A 150 kg switchgear truck runs on four wheels, and each needs an axle, so 6,000 a year. All distances are from the outside of the chassis wall. The wall is 3 mm sheet with a 10.1 mm hole and an M10 weld nut behind it that no spanner reaches. A 2.5 mm washer lies against the wall. The wheel's hub runs from 3 to 23 mm on a plain bush of 14 mm bore, and beyond it is a recess 22 mm wide and 5 mm deep. Nothing may stand out past the wheel's face at 28 mm. On uneven rails two wheels may carry everything, 740 N each, acting 18.5 mm out.

Since the nut can't be held or reached, the axle is a shoulder screw driven from outside. It is turned from C45 bar and zinc-plated. The M10 end is 14 mm long, enough to pass through sheet and nut, and the shoulder clamps against the wall.

The journal is 13.95 mm in diameter and 23.2 mm long. Washer and hub take 22.5 mm, which leaves 0.7 mm of end play. A 20 mm head, 4 mm thick, keeps the wheel on; it lies in the hub's recess and ends 0.8 mm inside the wheel's face. An 8 mm hexagon socket, 7 mm deep, is broached into it, with a deeper pilot hole for the chips.

The bending moment is 740 × 18.5 = 13.7 N m at the wall's outside. If the clamped shoulder gave no help, the thread would be held only by the nut, 3 mm further in, where the moment is 740 × 21.5 = 15.9 N m. Its 8.2 mm core would then see about 295 MPa, only just below the yield of normalised C45, about 305 MPa.

The model, in FreeCAD:

```python
"""Axle. Its shoulder bears on the outside of the chassis wall at z = 0; M10 below, driven into its weld nut by a hexagon key."""

import math

import FreeCAD as App
import Part
from FreeCAD import Vector

PLAY = 0.05
TRAY_HALF = 298
WHEEL_OUT = 326
WHEEL_W = 25
AXLE_D = 14
AXLE_KEY = 8
AXLE_KEY_DEPTH = 7


def hexagon(across_flats, z):
    radius = across_flats / 2 / math.cos(math.radians(30))
    corners = [Vector(radius * math.cos(math.radians(a)), radius * math.sin(math.radians(a)), z) for a in range(0, 360, 60)]
    return Part.Face(Part.makePolygon(corners + corners[:1]))


def half(*corners):
    """Half the section (radius, z) of a round piece."""
    points = [Vector(x, 0, z) for x, z in corners]
    return Part.Face(Part.makePolygon(points + points[:1]))


AXLE_GAP = WHEEL_OUT - WHEEL_W - TRAY_HALF

r, head = (AXLE_D - PLAY) / 2, AXLE_GAP + WHEEL_W - 4.8
axle = half((0, -14), (4.2, -14), (5, -13.2), (5, 0), (r, 0), (r, head), (10, head), (10, head + 3.5), (9.5, head + 4), (0, head + 4)).revolve(Vector(0, 0, 0), Vector(0, 0, 1), 360)
axle = axle.cut(hexagon(AXLE_KEY, head + 4).extrude(Vector(0, 0, -AXLE_KEY_DEPTH)))
axle = axle.cut(Part.makeCylinder((AXLE_KEY - 0.1) / 2, AXLE_KEY_DEPTH + 3, Vector(0, 0, head + 4 - AXLE_KEY_DEPTH - 3)))  # room for the broach's chips

result = axle
Part.show(result)
```
